Seven cooling tubes bring hot water and steam back from an extruder barrel, and this piece gathers them and leads them to a down pipe that opens into a tank. Measured from the down pipe's axis, the tubes arrive at 73 mm and then every 124 mm, the last at 817 mm. All come horizontally from the same side at one height, 8 mm outside and 6 mm inside. The down pipe is 22 × 1.5 mm. Its elbow fitting takes a tube of the same diameter, which seats 16 mm from the axis and is gripped over 18 mm. The far end is shut by a cap that slides 14 mm over it. Total flow is about 8 l/min. Yearly need: 40.

A plain length of 22 × 1.5 mm tube does the job and fits elbow and cap without adapters. Its 19 mm bore has 283 mm², more than the seven tubes' 198 mm² together, so it doesn't throttle the steam. Stainless 304 stands hot water without paint and can be silver-brazed.

It is sawn to 825 mm. From its seat in the elbow it then ends 24 mm past the last tube, and the cap's edge stays 6 mm clear of that joint.

The seven holes are 8.1 mm, which leaves a narrow gap for the braze, and go through one wall only. They are drilled in a jig, because the tubes' other ends have to meet seven fixed outlets on the barrel, and a hole out of line would strain its tube.

The part in build123d (millimetres):

```python
"""Return manifold. z runs along it from its end in the elbow, 16 mm from the down pipe's axis; the seven tubes enter from +x."""

from functools import cache
from build123d import *

X, Y, Z = Vector(1, 0, 0), Vector(0, 1, 0), Vector(0, 0, 1)
O = (0, 0, 0)
CUT = Mode.SUBTRACT


def at(point, axis=Z, turn=0):
    """The place of a piece whose own z runs along axis. Its own x lies along y if the axis is x, else along x."""
    axis = Vector(axis).normalized()
    first = Y if abs(axis.X) > 0.999 else X
    return Plane(point, first - axis * first.dot(axis), axis).location * Rot(Z=turn)


GEAR_X = 522
CASE_L = 316
LANTERN_X = GEAR_X + CASE_L
LANTERN_L = 132
BARREL_X, SEGMENT_L, SEGMENTS = LANTERN_X + LANTERN_L, 124, 7
ZONES = [BARREL_X + k * SEGMENT_L for k in range(SEGMENTS)]
WATER_X = 12
WATER_TUBE = (8, 1)
RETURN_X = (925, 1750)
RETURN_TUBE = (22, 1.5)


def rods(d, starts, axis, length, mode=Mode.ADD):
    with Locations(*[at(p, axis) for p in starts]):
        Cylinder(d / 2, length, align=(Align.CENTER, Align.CENTER, Align.MIN), mode=mode)


def holes(d, mouths, axis, depth):
    rods(d, mouths, axis, depth, CUT)


def spun(points, start=O, axis=Z, mode=Mode.ADD):
    """Revolves a half section of (diameter, length along the axis); a third number rounds that corner."""
    frame = Plane(at(start, axis))
    with BuildSketch(Plane(start, frame.x_dir, -frame.y_dir)) as sketch:
        Polygon(*[(p[0] / 2, p[1]) for p in points], align=None)
        for p in points:
            if len(p) > 2:
                fillet(sketch.vertices().sort_by_distance((p[0] / 2, p[1], 0))[0], p[2])
    revolve(sketch.sketch, Axis(start, axis), mode=mode)


def turned(begin, steps, bore=0, edge=0.5, start=O, axis=Z):
    """A stepped round piece from begin through steps of (diameter, end), chamfered at both ends. A third number is the length of a cone that leads to that step."""
    points, z = [], begin
    for d, end, *cone in steps:
        points += [(d, z + sum(cone)), (d, end)]
        z = end
    if edge:
        first, last = steps[0][0], steps[-1][0]
        points = [(first - 2 * edge, begin), (first, begin + edge), *points[1:-1], (last, z - edge), (last - 2 * edge, z)]
    spun([(bore, begin), *points, (bore, z)], start, axis)


@cache
def make_return_manifold():
    d, wall = RETURN_TUBE
    with BuildPart() as part:
        turned(0, [(d, RETURN_X[1] - RETURN_X[0])], d - 2 * wall, 0)
        holes(WATER_TUBE[0] + 0.1, [(0, 0, x + WATER_X - RETURN_X[0]) for x in ZONES], X, d)
    return part.part


result = make_return_manifold()
```
